Please design the hub that joins a vial wheel to its bearing and its motor. Use the face under the wheel as z = 0, upward positive.

- The wheel has a 20.2 mm centre hole and a 2.5 mm disc. Its clamp screws are M3 at radius 23, at 32.7, 152.7 and 272.7 degrees, and a 3 mm dowel sits at radius 20, 212.7 degrees.
- The bearing is 20 x 32 x 10 mm, with its top at z = -5 and an inner ring 23.8 mm across. It alone guides the hub.
- The motor's 5 mm shaft ends at z = -3.5. A 12 mm Oldham coupling reaches from z = -7.5 to 6.5. Its upper half takes a 5 mm pin and has its set screw at z = 4.
- The motor's four M3 screws, heads 5.7 mm, lie below at radius 21.9, at 77.7 degrees and every 90 on. They must come out with the hub in place.

Loads are 0.49 N m of tilt and 0.2 N m of torque. Quantity: 4,000 a year.

Wheel seat, bearing spigot and coupling bore must run true to each other. Turning cuts spigot and stub bore in one set-up. Aluminium 6061-T6 is light to spin and takes threads.

The flange is 54 mm across and 4.5 thick, enough for the M3 threads. A 20 mm boss centres the wheel. Below, a 20.01 mm spigot is a press fit in the bearing. A shoulder 23 mm across and 0.5 high stands on the inner ring only and sets the wheel's height.

The hub is hollow, with a 14 mm bore, so the coupling sits inside with 1 mm all round and adds no height. The spigot's wall is still 3 mm. A 6.5 mm roof holds a pressed 5 mm stub for the coupling's upper half, and a 3.4 mm cross hole at z = 4 reaches its set screw.

Four 6 mm holes in the flange let the motor's screw heads through. They and the threads are drilled in a jig.

CAD program (build123d, mm):

```python
"""Hub. z = 0 is the face that carries the turret. Its shoulder stands on the bearing's inner ring and sets the turret's height; the bearing alone guides it."""

import math
from build123d import *

LEAD = 0.5  # chamfer on bores and shaft ends
POCKET_PITCH = 360 / 22
FIRST_POCKET = 2 * POCKET_PITCH  # angle of the first clamp screw, degrees
TURRET_TURN = 192 - FIRST_POCKET  # how far the hub stands turned from the machine's x axis, degrees
CAP_SCREW_R = 23
HUB_D, HUB_T, HUB_BOSS_D, HUB_BOSS_H, HUB_BORE_D, HUB_ROOF = 54, 4.5, 20, 13.5, 14, 6.5  # hollow, round the coupling
HUB_SHOULDER_D = 23
HUB_SHOULDER = 0.5
HUB_ACCESS_D = 6
COUPLING_HALF_L = 5
COUPLING_GAP = 1  # the motor's shaft and the stub both end short of the disc; the upper half is set last, through the hub's cross hole
STUB_Z = 2.5  # the stub's lower end, above the face that carries the turret
BEARING_D = 20
BEARING_W = 10
SPIGOT_D = BEARING_D + 0.01
HUB_KEY_Z = STUB_Z - COUPLING_GAP + COUPLING_HALF_L / 2
DOWEL_R, DOWEL_TURN = 20, FIRST_POCKET + 180
TURRET_MOTOR_TURN = TURRET_TURN + FIRST_POCKET
NEMA17_SHORT = (42.3, 34, 31, 3, 4.5, 15, 10, 8, 9, 4.5)
SHAFT_D = 5
CLEAR_M3 = 3.4
PRESS = -0.03
DOWN = (0, 0, -1)
LEFT = (-1, 0, 0)


def level(z):
    """Sketch in x, y; depth runs up."""
    return Plane.XY.offset(z)


def polar(r, angle):
    return r * math.cos(math.radians(angle)), r * math.sin(math.radians(angle))


def facing(point, way):
    """A place whose z runs along way."""
    return Plane(point, z_dir=way).location


def outline(*points):
    """A face through points; (u, v, r) is reached by an arc, clockwise for a positive r."""
    with BuildSketch() as sketch:
        with BuildLine():
            for a, b in zip(points, points[1:] + points[:1]):
                if len(b) == 3:
                    RadiusArc(a[:2], b[:2], b[2])
                else:
                    Line(a[:2], b)
        make_face()
    return sketch.sketch


def discs(d, *centres):
    with BuildSketch() as sketch:
        with Locations(*centres or [(0, 0)]):
            Circle(d / 2)
    return sketch.sketch


def prism(plane, shape, depth, taper=0):
    """A sketch extruded from its plane; with a taper it narrows on its way (widens, if negative)."""
    with BuildPart() as solid:
        with BuildSketch(plane):
            add(shape)
        extrude(amount=depth)
    if not taper:
        return solid.part
    neutral = plane if depth > 0 else plane.reverse()
    return Part([each.draft(each.faces() - each.faces().filter_by(plane), neutral, taper) for each in solid.solids()])


def revolved(profile, arc=360, start=0):
    """A sketch in r, z revolved about z."""
    with BuildPart() as solid:
        with BuildSketch(Plane.XZ.rotated((0, 0, start))):
            add(profile)
        revolve(axis=Axis.Z, revolution_arc=arc)
    return solid.part


def turned(*points, arc=360, start=0):
    return revolved(outline(*points), arc, start)


def pocket(plane, shape, depth, taper=0):
    add(prism(plane, shape, depth, taper), mode=Mode.SUBTRACT)


def bore(point, way, d, depth, lead=0):
    """A hole from point along way, with a lead-in chamfer."""
    mouth = [(d / 2 + lead, 0), (d / 2, lead)] if lead else [(d / 2, 0)]
    add(facing(point, way) * turned((0, 0), *mouth, (d / 2, depth), (0, depth)), mode=Mode.SUBTRACT)


def turret_motor_screws():
    return [polar(NEMA17_SHORT[2] / math.sqrt(2), TURRET_MOTOR_TURN + 45 + 90 * k) for k in range(4)]


def hub_access_holes():
    """They stand over the motor's screws, so that the motor comes out downward with the hub in place."""
    return [tuple(Vector(at).rotate(Axis.Z, -TURRET_TURN))[:2] for at in turret_motor_screws()]


seat, roof, stub = -HUB_T - HUB_SHOULDER, HUB_BOSS_H - HUB_ROOF, (SHAFT_D + PRESS) / 2
end = seat - BEARING_W
with BuildPart() as hub:
    add(turned((stub, roof), (HUB_BORE_D / 2, roof), (HUB_BORE_D / 2, end), (SPIGOT_D / 2 - LEAD, end), (SPIGOT_D / 2, end + LEAD), (SPIGOT_D / 2, seat),
               (HUB_SHOULDER_D / 2, seat), (HUB_SHOULDER_D / 2, -HUB_T), (HUB_D / 2, -HUB_T), (HUB_D / 2, 0), (HUB_BOSS_D / 2, 0),
               (HUB_BOSS_D / 2, HUB_BOSS_H - LEAD), (HUB_BOSS_D / 2 - LEAD, HUB_BOSS_H), (stub + LEAD, HUB_BOSS_H), (stub, HUB_BOSS_H - LEAD)))
    with PolarLocations(CAP_SCREW_R, 3, FIRST_POCKET):
        Hole(3 / 2, HUB_T)
    bore((*polar(DOWEL_R, DOWEL_TURN), 0), DOWN, 3 + PRESS, HUB_T)
    pocket(level(0), discs(HUB_ACCESS_D, *hub_access_holes()), -HUB_T)
    bore((HUB_BOSS_D / 2, 0, HUB_KEY_Z), LEFT, CLEAR_M3, HUB_BOSS_D / 2)  # for the coupling's upper set screw

result = hub.part
```
